Design the shaft for an idling track wheel on a toy robot; 200,000 are needed a year. From the middle of the shaft, the wheel sits at 0 and a spacing collar at 8 mm to each side, all 7.8 mm long. Their holes are crosses 4.80 mm across with 1.85 mm slots, and a short land in each narrows to 4.69 mm across the tips. Beyond them the shaft turns in two plain round holes of 4.85 mm, in ABS beams 7.8 mm thick centred 16 mm to each side, and it may not stand out past their outer faces. Weight and chain together load the wheel with up to 9 N at about 140 rpm, dry. A child pushes the parts on by hand.

One section has to key into crosses and also run in round holes. A cross with 1.8 mm arms does both: the arms slide in the 1.85 mm slots, and their tips are rounded to 4.75 mm, which runs with 0.10 mm of play in the beams and is gripped by 0.06 mm in the lands.

The beams' outer faces are 39.8 mm apart, but a shaft of that length would end flush only while it stood in the middle. The collars clear the beams by 0.2 mm to each side, so it could slide and stand out by 0.2 mm, and the gate's stub would add to that at one end. The shaft is therefore 39.0 mm long: slid over, its end stays 0.2 mm inside the face, which leaves room for the stub.

With 9 N in the middle of a 32 mm span the moment is 72 N mm. The cross has a section modulus of about 6.9 mm³, so the stress is 10 MPa, well within acetal. Acetal also runs dry on ABS.

It is injection moulded lying in the parting face and gated at one end. Arms of even thickness cool evenly and keep it straight. Tapered ends and 0.3 mm chamfers help a child find the holes.

CAD program (CadQuery, mm):

```python
"""Axle 5."""

import cadquery as cq

PITCH = 8.0
GAP = 0.1  # taken off each end of a whole number of pitches
LEAD_IN = 0.3  # chamfer at the ends of the arms
AXLE_D = 4.75
AXLE_ARM = 1.8
AXLE_INSET = 0.4  # taken off each end besides, so that it stays inside the beams when it slides


def size(studs):
    return studs * PITCH - 2 * GAP


def axle(length, inset=0.0):
    end = size(length) / 2 - inset
    upright = cq.Workplane("XY").box(2 * end, AXLE_ARM, 2 * AXLE_D).edges("|Z").chamfer(LEAD_IN)
    flat = cq.Workplane("XY").box(2 * end, 2 * AXLE_D, AXLE_ARM).edges("|Y").chamfer(LEAD_IN)
    rod = cq.Workplane("YZ").cylinder(2 * end, AXLE_D / 2).edges("%CIRCLE").chamfer(0.5)
    return upright.union(flat).intersect(rod)


result = axle(5, AXLE_INSET)
```
